- Purpose: lead twelve cables and hoses down through a robot's hollow swing drive and keep them off the gear that spins round them.
- Datum: the top face of the turret's boss, with depths measured downward on the swing axis.
- Turret: bore 88 mm to depth 17; faced seat 134 mm across; four M6 threads on a 110 circle.
- Two lip seals for an 88 mm shaft, at depths 16 to 28 and 240 to 252. They turn with the turret, as this part does, and hold the drive's grease.
- Spinning gear and input shaft: bore 92 mm from depth 64 to 221, up to 760 rpm relative to the turret.
- The lines fill a circle of 62 mm. A push-in bush at the bottom and a grommet at the top guide them.
- Load: cable drag only. Grease outside.
- Quantity: 600 a year.

Two diameters are nearly given: the seals want 88 mm outside, and the lines need more than 62 mm inside. The tube is 87.94 mm outside, which slides into the turret's bore and leaves 2 mm all round to the spinning gear. A 78 mm bore leaves a 5 mm wall and room for the bush and the grommet.

It is turned from hollow C45 bar. Turning gives the seals a round surface, and starting from hollow bar saves boring out 274 mm of solid.

A flange of 128 × 8 mm at the top carries the four M6 screws, so the tube goes in from above and can be drawn out the same way. It reaches 266 mm below its seat, 14 mm past the lower seal, which leaves an end for the bush. The outer corner there is a cone 6 mm long that narrows to 83 mm at the end, with its edges rounded to 1 mm and smooth. A plain lead-in of 0.5 mm would leave the end 86.94 mm across. The relaxed lip of a seal for an 88 mm shaft is smaller, about 86 mm, so such an end would catch the lips and could cut them or fold them over when the tube goes in. The cone still leaves nearly 8 mm of full diameter below the lower seal. The bush's collar is 86.2 mm across and would catch the lips too, so the bush must be pushed in from below once the tube is in place, and taken out before the tube is drawn.

The part in OpenSCAD (millimetres):

```openscad
// Cable tube. z points up along the swing axis; the brief's datum, the top face of the turret's boss, is at z = 436.

$fn = 192;
eps = 1;

CLEAR = 6.6;  // M6
LEAD_IN = 0.5;
PLAY = 0.06;
BOSS_Z = 436;

// the turned tube
tube_z = 170;
tube_d = 88 - PLAY;
bore_d = 78;
flange_d = 128;
flange_h = 8;
top_z = BOSS_Z + flange_h;

// opens the seals' lips as the tube goes in
seal_cone_d = 83;  // diameter at the lower end
seal_cone_h = 6;
seal_cone_r = 1;   // radius of its smooth edges

screw_circle_d = 110;
screw_count = 4;
screw_start = 45;

// Points (radius, z) of an arc about a centre.
function arc(centre, r, from, to, steps = 16) =
    [for (k = [0 : steps])
        let (a = from + (to - from) * k / steps)
        centre + r * [cos(a), sin(a)]];

module profile() {
    r = seal_cone_r;
    slope = atan2(seal_cone_h, (tube_d - seal_cone_d) / 2);
    lower = [seal_cone_d / 2 - r * tan(slope / 2), tube_z + r];
    upper = [tube_d / 2 - r, tube_z + seal_cone_h + r * tan((90 - slope) / 2)];

    polygon(concat(
        arc(lower, r, -90, slope - 90),
        arc(upper, r, slope - 90, 0),
        [
            [tube_d / 2, BOSS_Z],
            [flange_d / 2 - LEAD_IN, BOSS_Z],
            [flange_d / 2, BOSS_Z + LEAD_IN],
            [flange_d / 2, top_z - LEAD_IN],
            [flange_d / 2 - LEAD_IN, top_z],
            [bore_d / 2 + LEAD_IN, top_z],
            [bore_d / 2, top_z - LEAD_IN],
            [bore_d / 2, tube_z + LEAD_IN],
            [bore_d / 2 + LEAD_IN, tube_z]
        ]
    ));
}

// Clearance holes through the flange.
module screw_holes() {
    for (k = [0 : screw_count - 1])
        rotate([0, 0, screw_start + 360 * k / screw_count])
            translate([screw_circle_d / 2, 0, BOSS_Z - eps])
                cylinder(d = CLEAR, h = flange_h + 2 * eps);
}

difference() {
    rotate_extrude() profile();
    screw_holes();
}
```
